A cabinet's service door opens outward on upright hinges and must stop at 115°. One link between the door and the cabinet floor has to stop it.

Plan sizes in mm from the hinge axis, first back into the cabinet, then across toward the door's free edge:
- The door's pin is at 76, 36 with the door shut, and turns with the door.
- The floor's pin is fixed at 115, 294.
- Both pins are shoulder screws of 6 mm diameter, with 4 mm between the seat and a 10 mm head. The seats are level with each other.
- The door moves freely from 0 to 115°.
- A 50 N push at the free edge, 319 out, acts on a lever of 84 when the door is fully open: 190 N of pull.
- A post's face stands 376 across; a rack's front stands 161 back.
- Clean room: no flaking.
- 60 a year.

The distance between the pins is 261 mm with the door shut, falls to 232 on the way and reaches 300 at 115°. A flat strip with a hole for the door's pin and a slot for the floor's pin follows this, and the slot's end is the stop.

The slot lets the pin run from 230 to 300, so it has 1.6 mm to spare at the short end. The strip's tail passes the floor pin by up to 76 mm and stays 10 short of the post.

I cut it by laser from 3 mm stainless 304 and leave it bare, because the pin would scrape a coat off in the slot. Under the 4 mm shoulder it keeps 1 mm of play and slides freely. Hole and slot are 6.3 wide.

The strip is 15 wide, which leaves 2 x 4.35 x 3 = 26 mm² beside the slot. The 190 N pull gives 7 MPa there.

The part in OpenSCAD (millimetres):

```openscad
// Door stay. The end of its slot stops the open door.
// The strip's origin is the hole for the door's pin; x runs along the slot.
// The hinge and both pins are placed in plan from the cabinet's back and centre line:
// x toward the front, y away from the door's free edge.

$fn = 96;

eps = 0.01;

SKIN = 3;
DOOR_SWING = 115;
DOOR_PIVOT = [941, 154];
PIVOT_HOLE = 6.3;
STAY_WIDTH = 15;
// on the door and on the floor; the tail stays before the rack
STAY_EYE = [865, 118];
STAY_GUIDE = [826, -140];
STAY_REACH = [for (angle = [0 : DOOR_SWING])
    norm(DOOR_PIVOT + turned(STAY_EYE - DOOR_PIVOT, angle) - STAY_GUIDE)];

near = floor(min(STAY_REACH)) - 1;
far = STAY_REACH[DOOR_SWING];

function turned(p, angle) = [
    p.x * cos(angle) - p.y * sin(angle),
    p.x * sin(angle) + p.y * cos(angle)
];

// Round-ended slot along x, from end to end.
module slot(start, end, width) {
    hull()
        for (x = [start + width / 2, end - width / 2])
            translate([x, 0])
                circle(d = width);
}

difference() {
    linear_extrude(SKIN)
        slot(-STAY_WIDTH / 2, far + STAY_WIDTH / 2, STAY_WIDTH);

    translate([0, 0, -eps])
        cylinder(d = PIVOT_HOLE, h = SKIN + 2 * eps);

    translate([0, 0, -eps])
        linear_extrude(SKIN + 2 * eps)
            slot(near - 3, far + 3, PIVOT_HOLE);
}
```
